This link props the front of a folding saw stand's top. Two are used, side by side. Datum: the top pivot; all points lie on one straight line from it.

- Top pivot at 0 and knee pivot at 266.6 mm, both on 10 mm pins across the link.
- A 14 mm stop pin, fixed across the link at 410.8 mm, rests on a leg below and keeps the knee from folding the wrong way.
- A 20 mm tie tube joins the pair at 240 mm.
- Worst load at the top pivot: 920 N along the link toward the knee, and 290 N square to it, balanced at the knee and stop pin. No yield.
- Open ends are closed by caps that reach 9 mm in.
- Rain and sawdust. 30,000 a year.

Everything sits on one line, so a straight sawn tube is enough; no bends or forgings. The knee decides the section: 290 N x 267 mm = 77 N m. S355 tube of 32 x 1.5 mm has a modulus of 1,047 mm³, giving 74 MPa, and the thrust adds 6 MPa.

The three holes go straight through both walls. They run along the bending axis, so they take almost nothing from the strength. The pivots are 10.5 mm for free turning after paint. The stop-pin hole is 14.2 mm, a close fit for welding the pin in.

The tube runs 15 mm past the top pivot and 22 mm past the stop pin, 448 mm in all. At the top that leaves 9.75 mm beyond the hole, just enough for the cap. All three holes are drilled in one jig, because their spacing sets the angle at which the knee locks.

The part in OpenSCAD (millimetres):

```openscad
// Strut.

$fn = 96;

X = [1, 0, 0];
Z = [0, 0, 1];

// A step in the side view, rising by angle from +x.
function polar(length, angle) = (X * cos(angle) + Z * sin(angle)) * length;

TUBE = 32;
R = TUBE / 2;
WALL = 1.5;
PLAY = 0.2;
SHOULDER_HOLE = 10.5;
HEIGHT = 590;
RAIL_H = 15;
TOP = Z * (HEIGHT - RAIL_H - R);
PIVOT_X = 268;
LEG_ANGLE = 47;
LEG_SPAN = 404;
REAR = TOP + X * PIVOT_X;
FRONT = TOP - X * PIVOT_X;
CROSSING = REAR - polar(LEG_SPAN, LEG_ANGLE);
WHEEL_LEG_ANGLE = -35;
TUBE_END = 22;
U = polar(1, WHEEL_LEG_ANGLE);
V = polar(1, WHEEL_LEG_ANGLE + 90);
PIN_D = 14;
PIN_U = 22;
PIN = CROSSING + U * PIN_U + V * (R + PIN_D / 2);
STRUT_TOP = 15;
STRUT_KNEE = 266.6;  // chosen so that the stand's top, once folded, lies on the legs to which the links are hinged at the knee
STRUT_PIN = norm(PIN - FRONT);

module tube() {
    translate([-STRUT_TOP, 0, 0])
        rotate([0, 90, 0])
            linear_extrude(STRUT_TOP + STRUT_PIN + TUBE_END)
                difference() {
                    circle(R);
                    circle(R - WALL);
                }
}

module cross_hole(x, d) {
    translate([x, 0, 0])
        rotate([90, 0, 0])
            cylinder(d = d, h = 2 * TUBE, center = true);
}

module shoulder_holes() {
    for (x = [0, STRUT_KNEE])
        cross_hole(x, SHOULDER_HOLE);
}

module pin_hole() {
    cross_hole(STRUT_PIN, PIN_D + PLAY);
}

difference() {
    tube();
    shoulder_holes();
    pin_hole();
}
```
